A robot arm's shoulder turns on the upright base axis and carries the drive of the level axis that swings the upper arm; all sizes count from where the two axes cross. It sits on a turntable of Ø187.8 mm, 191 mm down, with eight M6 threads on Ø172 mm and a Ø12 mm pin at 84 mm radius, and to one side, 128 mm out, it holds a gear unit (body Ø115, flange Ø147, twelve M5 screws on Ø132 mm), with the arm's face running at 145.5 mm. Below the gear, 137 mm out and 136 mm down, it offers two M10 threads 49 mm apart for a stop that narrows the arm's range. The motor, 80 mm square and 125 mm long, lies 70 mm below the level axis, from 59 mm on the gear's side to 66 mm on the other, where it goes in; the drive peaks at 450 N m, and a runaway pushes a slider 20.5 mm wide against buffers 25 mm high at 85 mm radius with 15 kN, in coolant mist, on 500 arms a year.

The part is a closed room with two crossing bores, so it is sand cast in A356 with 6 mm walls, and its faces, seats and holes are then milled. A round drum of Ø218 mm leaves 103 mm of radius inside, but the motor's lower corners lie about 116 mm from the axis. The far end therefore bellies down by 26 mm, round a second circle of 99 mm radius whose centre lies 36 mm lower.

The far opening leans 24°, which keeps the drum long beside the motor and short above it. The motor passes through this opening, and so do the eight turntable screws, which bear on a floor 14 mm thick.

The gear's wall is 14 mm. The stop channel is sunk 15 mm from the gear's seat, so a cast bulge 22 mm deep leaves 7 mm behind it. Lugs 10 mm high back the rest of the 25 mm buffers against 15 kN × 0.085 m = 1,275 N m. A step round the gear takes a V-ring against mist.

The part in CadQuery (millimetres):

```python
"""Shoulder. The origin is where J1, the upright axis, crosses J2, the level one; the upper arm lies toward -Y."""

import math
import cadquery as cq

J1_SEAM = 244  # bench to the seam between base and shoulder
J2_HEIGHT = 440
ARM_SEAM = 145  # from J1 to the seam between shoulder and upper arm
SEAM = 1  # running gap at each seam
WALL = 6  # of the castings
DRAFT, BLEND = 1.2, 5
OVER = 6  # a casting's body runs this far past each face that is milled
LEAD = 0.5  # lead-in chamfer
MARK_D, MARK_L = 2.5, 9  # zero marks at the seams
PITCH = {4: 0.7, 10: 1.5}
GEAR_PCD, GEAR_COUNT, GEAR_M, GEAR_BODY, GEAR_OUT_Z = 132, 12, 5, 115, 25
STAGE_WEB = 8
SEAL_H, SEAL_D = 4, 202
EARTH_M = 4
STOP_RADII, STOP_SINK, STOP_END = (74.5, 96), 15, 94
SLIDER_PLAY, STOP_BACKING = 0.5, 6  # in its channel; degrees of metal behind the channel's ends
STOP_R = 84
PIN_D = 12
STOP_LUG_H, STOP_LUG_TURN, STOP_BULGE = 10, 15, (71, 22)  # the bulge behind a channel has an inner radius and a depth
COLUMN_R = 106
J1_SEAT = 216
RECESS_D = 192
TABLE_D = 188
TABLE_PCD = 172
TABLE_CLEAR = 6.6  # for M6
DRUM_R = 109
BELLY_R, BELLY_DROP = 99, 36  # the far end of the drum reaches down round the J2 motor
SLANT, SLANT_Y = 24, 54  # lean of the far cover, and where it crosses J2
RIM_W, RIM_T = 13, 13
GEAR_SEAT, GEAR_WALL = 128, 14  # from J1 to the J2 gear's seat, and the wall behind it
FLOOR_T, FLOOR_BORE, FLOOR_SPOT = 16, 148, (184, 2)
BLOCK_FACE, BLOCK_TOP, BLOCK_BOTTOM, BLOCK_HALF, BLOCK_RISE = 137, -121, -151, (44, 51), 8
BLOCK_HOLES, BLOCK_M = [(-24.5, -136), (24.5, -136)], 10
SHOULDER_EARTH = -70, -48  # behind the J2 gear's seat


def sin(a):
    return math.sin(math.radians(a))


def cos(a):
    return math.cos(math.radians(a))


def tan(a):
    return math.tan(math.radians(a))


def polar(r, a):
    return (r * cos(a), r * sin(a))


def on_circle(d, count, start=0):
    return [polar(d / 2, start + 360 * k / count) for k in range(count)]


def near(y):
    """The plane y from the middle on the upper arm's side, looking out: its x and y are the link's x and z."""
    return cq.Plane((0, -y, 0), (1, 0, 0), (0, -1, 0))


def underside(z):
    return cq.Plane((0, 0, z), (1, 0, 0), (0, 0, -1))


def slant(t=0):
    """The plane of the far cover, moved out by t; its origin stays level with J2."""
    return cq.Plane((0, SLANT_Y + t / cos(SLANT), 0), (-1, 0, 0), (0, cos(SLANT), sin(SLANT)))


def beyond_slant(t=0):
    return cq.Workplane(slant(t)).rect(600, 600).extrude(200)


def belted(plane, circles, inset=0):
    """The outline that a band takes round two circles (y, radius), the upper one first."""
    (y1, r1), (y2, r2) = [(y, r - inset) for y, r in circles]
    lean = math.degrees(math.asin((r1 - r2) / (y1 - y2)))
    x1, t1 = r1 * cos(lean), y1 - r1 * sin(lean)
    x2, t2 = r2 * cos(lean), y2 - r2 * sin(lean)
    return (
        cq.Workplane(plane)
        .moveTo(x2, t2)
        .lineTo(x1, t1)
        .threePointArc((0, y1 + r1), (-x1, t1))
        .lineTo(-x2, t2)
        .threePointArc((0, y2 - r2), (x2, t2))
        .close()
    )


def seat(at, *steps):
    """Stepped bores (diameter, depth) below a plane, each with a lead-in."""
    profile, top = [(0, 0)], 0
    for d, depth in steps:
        profile += [(d / 2 + LEAD, -top), (d / 2, -top - LEAD), (d / 2, -depth)]
        top = depth
    plane = cq.Plane(at.origin, at.xDir, -at.yDir)
    return cq.Workplane(plane).polyline(profile + [(0, -top)]).close().revolve(360, (0, 0), (0, 1))


def holes(at, points, d, depth):
    return cq.Workplane(at).pushPoints(points).circle(d / 2).extrude(-depth)


def tap_drill(m):
    return round(m - PITCH[m] + 0.01, 1)


SHOULDER_BOTTOM = underside(J1_SEAM + SEAM / 2 - J2_HEIGHT)
TABLE_TOP = J1_SEAT + GEAR_OUT_Z + STAGE_WEB
SHOULDER_FLOOR = underside(TABLE_TOP - J2_HEIGHT)
SHOULDER_FACE = near(ARM_SEAM - SEAM / 2)
J2_GEAR = cq.Plane((0, -GEAR_SEAT, 0), (0, 0, -1), (0, -1, 0))
J2_STOP = cq.Plane((0, -GEAR_SEAT, 0), (0, 0, 1), (0, -1, 0))  # the slider lies above the axis
BOTTOM_Z = SHOULDER_BOTTOM.origin.z
FLOOR_Z = SHOULDER_FLOOR.origin.z + FLOOR_T
SLANT_COVER = [(9.5, DRUM_R - 1.5), (-BELLY_DROP / cos(SLANT) - 9, BELLY_R - 2)]  # the circles of its outline
SLANT_SCREWS = [
    ((r - 6.5) * cos(a), y + (r - 6.5) * sin(a))
    for (y, r), start in zip(SLANT_COVER, (18, 202))
    for a in (start + k * (180 - 2 * (start % 180)) / 3 for k in range(4))
]
TABLE_DEEP = TABLE_TOP - J1_SEAM - SEAM / 2
GEAR_DEEP = ARM_SEAM - SEAM / 2 - GEAR_SEAT
STOP_ROUND = (STOP_RADII[1] - STOP_RADII[0] - SLIDER_PLAY) / 2  # the radius in the corners at a channel's ends


def belly(wall=0, rim=0):
    """The far end of the drum, up to the slant less the thickness of a rim."""
    far_end = cq.Plane.named("XZ", (0, 140, 0))
    return belted(far_end, [(0, DRUM_R), (-BELLY_DROP, BELLY_R)], wall).extrude(140).cut(beyond_slant(-rim))


def stop_block():
    top, low = BLOCK_HALF
    front = [(0, BLOCK_BOTTOM), (low, BLOCK_BOTTOM + BLOCK_RISE), (top, BLOCK_TOP - 1), (0, BLOCK_TOP), (-top, BLOCK_TOP - 1), (-low, BLOCK_BOTTOM + BLOCK_RISE)]
    back = -BLOCK_FACE + 4 * low * tan(DRAFT)
    plan = [(0, -BLOCK_FACE), (2 * low, back), (2 * low, 0), (-2 * low, 0), (-2 * low, back)]
    drafted = cq.Workplane("XY", origin=(0, 0, BLOCK_BOTTOM - 1)).polyline(plan).close().extrude(1 - BLOCK_BOTTOM)
    return (
        cq.Workplane("XZ", origin=(0, -70, 0))
        .polyline(front)
        .close()
        .extrude(BLOCK_FACE + 1 - 70)
        .edges("|Y")
        .filter(lambda e: abs(e.Center().x) > 1)
        .fillet(4)
        .intersect(drafted)
    )


def stop_channel():
    (inner, outer), end = STOP_RADII, STOP_END
    return (
        cq.Workplane(J2_STOP)
        .workplane(offset=-STOP_SINK)
        .moveTo(*polar(inner, -end))
        .lineTo(*polar(outer, -end))
        .threePointArc((outer, 0), polar(outer, end))
        .lineTo(*polar(inner, end))
        .threePointArc((inner, 0), polar(inner, -end))
        .close()
        .extrude(STOP_SINK)
        .edges("|Y")
        .fillet(STOP_ROUND)
    )


def stop_lug():
    """A lug that backs a buffer, flared into the side of the recess; drawn straight above the axis."""
    inner, outer, r, half = STOP_RADII[0], RECESS_D / 2, STOP_ROUND, STOP_LUG_TURN / 2
    flare = math.degrees(math.asin(r / (outer - r)))
    touch = math.sqrt((outer - r) ** 2 - r**2)
    cx, cy = polar(outer - r, half + flare)
    dx, dy = polar(r, half - 45 + flare / 2)
    return (
        cq.Workplane(J2_STOP)
        .moveTo(*polar(inner, -half))
        .threePointArc((inner, 0), polar(inner, half))
        .lineTo(*polar(touch, half))
        .threePointArc((cx + dx, cy + dy), polar(outer, half + flare))
        .threePointArc((outer, 0), polar(outer, -half - flare))
        .threePointArc((cx + dx, -cy - dy), polar(touch, -half))
        .close()
        .extrude(STOP_LUG_H)
    )


def stop_bulge():
    """The metal behind a channel. It blends into the back of the wall, and into the side of the room."""
    (inner, depth), turn, r = STOP_BULGE, STOP_END + STOP_BACKING, BLEND - 2
    wall, outer = GEAR_WALL, DRUM_R - WALL
    bends = [(inner, 0.2 - wall), (inner, -depth), (outer + 0.2, -depth)]
    start = (inner - r - 1, 0)
    points = [start, (inner - r - 1, 0.2 - wall), *bends, (outer + 0.2, -depth - r - 1), (outer + 1, -depth - r - 1), (outer + 1, 0), start]
    at_bends = cq.selectors.BoxSelector((inner - 1, -depth - 1, -1), (outer + 0.5, 1 - wall, 1))
    section = cq.Sketch().polygon(points).vertices(at_bends).fillet(r)
    bulge = (
        cq.Workplane("XZ")
        .placeSketch(section)
        .revolve(2 * turn, (0, 0), (0, 1))
        .rotate((0, 0, 0), (0, 0, 1), -turn)
    )
    return cq.Workplane(obj=bulge.val().moved(J2_STOP.location))


def drum_seam(edge):
    """Whether an edge lies where the drum meets the column."""
    x, y, z = edge.positionAt(0.4).toTuple()
    return edge.geomType() != "LINE" and abs(math.hypot(x, y) - COLUMN_R) < 0.02 and BOTTOM_Z < z < 0


def block_seam(edge):
    """Whether an edge lies where the stop block meets the column."""
    x, y, z = edge.positionAt(0.4).toTuple()
    return abs(math.hypot(x, y) - COLUMN_R) < 0.02 and y < -COLUMN_R / 2 and BLOCK_BOTTOM - 1 < z < BLOCK_TOP + 1


def shoulder_skin():
    column = (
        cq.Workplane("XY", origin=(0, 0, BOTTOM_Z - OVER))
        .circle(COLUMN_R)
        .extrude(OVER - BOTTOM_Z)
        .cut(beyond_slant())
    )
    drum = cq.Workplane("XZ").circle(DRUM_R).extrude(ARM_SEAM + OVER).union(belly())
    return (
        column.union(drum)
        .edges()
        .filter(drum_seam)
        .fillet(BLEND + 2)
        .union(stop_block())
        .edges()
        .filter(block_seam)
        .fillet(BLEND - 1)
    )


def shoulder_room():
    # with rounded ends, as a core needs them
    column = (
        cq.Workplane("XY", origin=(0, 0, FLOOR_Z))
        .circle(COLUMN_R - WALL)
        .extrude(-FLOOR_Z)
        .faces("<Z")
        .edges()
        .fillet(BLEND - 1)
        .cut(beyond_slant(-RIM_T))
    )
    drum = (
        cq.Workplane("XZ")
        .circle(DRUM_R - WALL)
        .extrude(GEAR_SEAT - GEAR_WALL)
        .faces("<Y")
        .edges()
        .fillet(BLEND - 1)
        .cut(beyond_slant(-RIM_T))
    )
    mouth = cq.Solid.makeLoft([belted(slant(t), SLANT_COVER, RIM_W).val() for t in (-RIM_T - 2, OVER + 1)], True)
    bore = cq.Workplane("XY", origin=(0, 0, BOTTOM_Z - OVER)).circle(FLOOR_BORE / 2).extrude(FLOOR_Z + 1 - BOTTOM_Z + OVER)
    return (
        drum.union(belly(WALL, RIM_T))
        .union(column)
        .union(cq.Workplane(obj=mouth))
        .union(bore)
        .cut(stop_bulge())
    )


shoulder = shoulder_skin().cut(shoulder_room())

# milled faces and seats
shoulder = (
    shoulder.cut(cq.Workplane(SHOULDER_BOTTOM).circle(COLUMN_R + 2).extrude(OVER + 4))
    .cut(cq.Workplane(SHOULDER_FACE).circle(DRUM_R + 2).extrude(OVER + 4))
    .cut(seat(SHOULDER_BOTTOM, (TABLE_D, TABLE_DEEP)))
    # the V-ring's step, the room for the gear's flange, and the gear's bore
    .cut(seat(SHOULDER_FACE, (SEAL_D, SEAL_H), (RECESS_D, GEAR_DEEP), (GEAR_BODY, GEAR_DEEP + GEAR_WALL)))
)

# the J2 stop
for side in (1, -1):
    shoulder = shoulder.union(stop_lug().rotate((0, 0, 0), (0, 1, 0), side * (STOP_END + STOP_LUG_TURN / 2)))
shoulder = shoulder.cut(stop_channel())

spot = cq.Workplane("XY", origin=(0, 0, FLOOR_Z - FLOOR_SPOT[1])).circle(FLOOR_SPOT[0] / 2).extrude(2 * FLOOR_SPOT[1])
shoulder = shoulder.cut(spot)

# holes
shoulder = (
    shoulder.cut(holes(SHOULDER_FLOOR, on_circle(TABLE_PCD, 8, 22.5), TABLE_CLEAR, FLOOR_T))
    # the stop pin reaches through the turntable, and locates the shoulder
    .cut(holes(SHOULDER_FLOOR, [(-STOP_R, 0)], PIN_D + 0.1, FLOOR_T))
    .cut(holes(SHOULDER_BOTTOM, [(-COLUMN_R, 0)], MARK_D, MARK_L))
    .cut(holes(J2_GEAR, on_circle(GEAR_PCD, GEAR_COUNT, 180 / GEAR_COUNT), GEAR_M, GEAR_WALL))
    .cut(holes(near(GEAR_SEAT), [SHOULDER_EARTH], EARTH_M, GEAR_WALL))
    .cut(holes(SHOULDER_FACE, [(-DRUM_R, 0)], MARK_D, MARK_L))
)
for at, points, m, depth in ((near(BLOCK_FACE), BLOCK_HOLES, BLOCK_M, 17), (slant(), SLANT_SCREWS, 4, 8)):
    shoulder = shoulder.cut(holes(at, points, m, depth)).cut(holes(at, points, tap_drill(m), depth + 3 * PITCH[m]))

result = shoulder
```
